This is the turning outer part of a drone's motor: it carries the magnets, and the propeller's hub is screwed to it. Depths are measured down from the hub's face.

- Hub: two M3 screws, 10.5 mm either side of the axis.
- Shaft: 8.03 mm seat, with a collar 10.4 mm across and 1 mm thick on top. The collar's upper face lies 0.2 deep; its underside must take the thrust.
- Upper bearing: its top face is 8.5 deep. A wave washer, 8.2 x 10.6 mm, works in a 0.3 mm gap above it. The fixed tower round the bearing is 22 mm across, and its top is 7.3 deep.
- Magnet ring: 66.5 mm outside, from 10.5 to 22.5 deep.
- Windings: top at 9 deep, out to 28.5 mm radius. A fixed ring begins 26.5 deep; it is ribbed, and the vents between its ribs let cooling air in.

It runs at up to 5,000 rpm with 50 N of lift and 1.2 N m. The windings need moving air. Dust and mist outside; 80,000 a year.

A thin cup with bosses and blades inside, in this number, is a die casting. A380 casts well at these walls.

Balance depends on three surfaces being true to each other: the shaft's bore, the magnets' seat and the nose that presses the wave washer. They are turned in one chucking. The nose ends 8.2 deep, which leaves the washer its 0.3 mm.

The shaft is pressed in over about 7 mm up to its collar, which sits in a recess, so lift pulls on the collar and not on the press fit. Torque goes straight from the skirt to the hub's screws.

The skirt is 70 mm across at its mouth and tapers upward: round the magnets it is 1.7 mm thick at their lower end and 1.4 mm at their upper end. Magnets of about 44 g at 32 mm radius load it with only some 3 to 4 MPa at 5,000 rpm.

Ten vanes under the roof, 2.2 mm deep, move air over the windings and clear them by 1 mm. Paint protects the outside.

CAD program (CadQuery, mm):

```python
"""Motor bell. z points up, and the hub's face, from which the brief measures depths, is at z = 52.5 (BELL_PAD)."""

import math
import cadquery as cq

FAN_VANES = 10  # they draw cooling air in through the ribbed ring
BEARING_BORE = 8
BELL_D, BELL_LOW, BELL_TOP, BELL_PAD, MAGNET_D, MAGNET_TOP = 70, 26.8, 48.5, 52.5, 66.5, 42
SHAFT_COLLAR_D, SHAFT_COLLAR, BELL_NOSE = 10.4, (51.3, 52.3), 44.3  # the rotor's thrust bears on this collar
HUB_SCREW = 10.5
SIDES = (1, -1)


def tan(angle):
    return math.tan(math.radians(angle))


def turned(profile):
    """A (radius, height) profile revolved about the z axis."""
    return cq.Workplane("XZ").polyline(profile).close().revolve(360, (0, 0), (0, 1))


def boss(z, d, length, draft=0):
    return turned([(0, z), (d / 2, z), (d / 2 - length * tan(draft), z + length), (0, z + length)])


def pad(x, y, length, width, z0, z1, r=0, draft=0):
    """A rectangle lofted from z0 to z1, narrowing by its draft."""
    back = 2 * abs(z1 - z0) * tan(draft)
    base = cq.Sketch().rect(length, width)
    end = cq.Sketch().rect(length - back, width - back)
    if r:
        base = base.vertices().fillet(r).reset()
        end = end.vertices().fillet(r).reset()
    return (
        cq.Workplane("XY", origin=(x, y, z0))
        .placeSketch(base, end.moved(cq.Location(cq.Vector(0, 0, z1 - z0))))
        .loft(ruled=True)
    )


def holes(points, d, z0, z1):
    return cq.Workplane("XY", origin=(0, 0, z0)).pushPoints(points).circle(d / 2).extrude(z1 - z0)


def bell_casting():
    r, nose = BELL_D / 2, BELL_NOSE - 0.3
    bell = turned([(0, nose), (6.1, nose), (7, BELL_TOP - 1.8), (30.5, BELL_TOP - 1.8), (32.2, BELL_TOP - 3.6), (32.9, BELL_LOW),
                   (r, BELL_LOW), (r - 0.4, BELL_TOP - 3), (r - 1.6, BELL_TOP - 2.4), (r - 2, BELL_TOP - 1), (r - 3.4, BELL_TOP), (0, BELL_TOP)])
    bell = bell.union(boss(BELL_TOP, 14, BELL_PAD - BELL_TOP, 3))
    bell = bell.union(pad(0, 0, 2 * (HUB_SCREW + 4), 7.6, BELL_TOP, BELL_PAD, 3.2, 3))
    bell = bell.cut(boss(SHAFT_COLLAR[0], SHAFT_COLLAR_D + 0.3, 2, -5))
    vane = pad((13 + 28.5) / 2, 0, 28.5 - 13, 1.6, BELL_TOP - 1.8, BELL_TOP - 4, 0, 3)
    for i in range(FAN_VANES):
        bell = bell.union(vane.rotate((0, 0, 0), (0, 0, 1), (i + 0.5) * 360 / FAN_VANES))
    return bell


r = MAGNET_D / 2
result = (
    bell_casting()
    .cut(turned([(20, BELL_LOW), (r + 0.3, BELL_LOW), (r, BELL_LOW + 0.3), (r, MAGNET_TOP), (20, MAGNET_TOP)]))
    .cut(holes([(0, 0)], 16, MAGNET_TOP, BELL_NOSE))
    .cut(holes([(0, 0)], BEARING_BORE, MAGNET_TOP, BELL_PAD))
    .cut(holes([(s * HUB_SCREW, 0) for s in SIDES], 3, MAGNET_TOP, BELL_PAD))
)
```
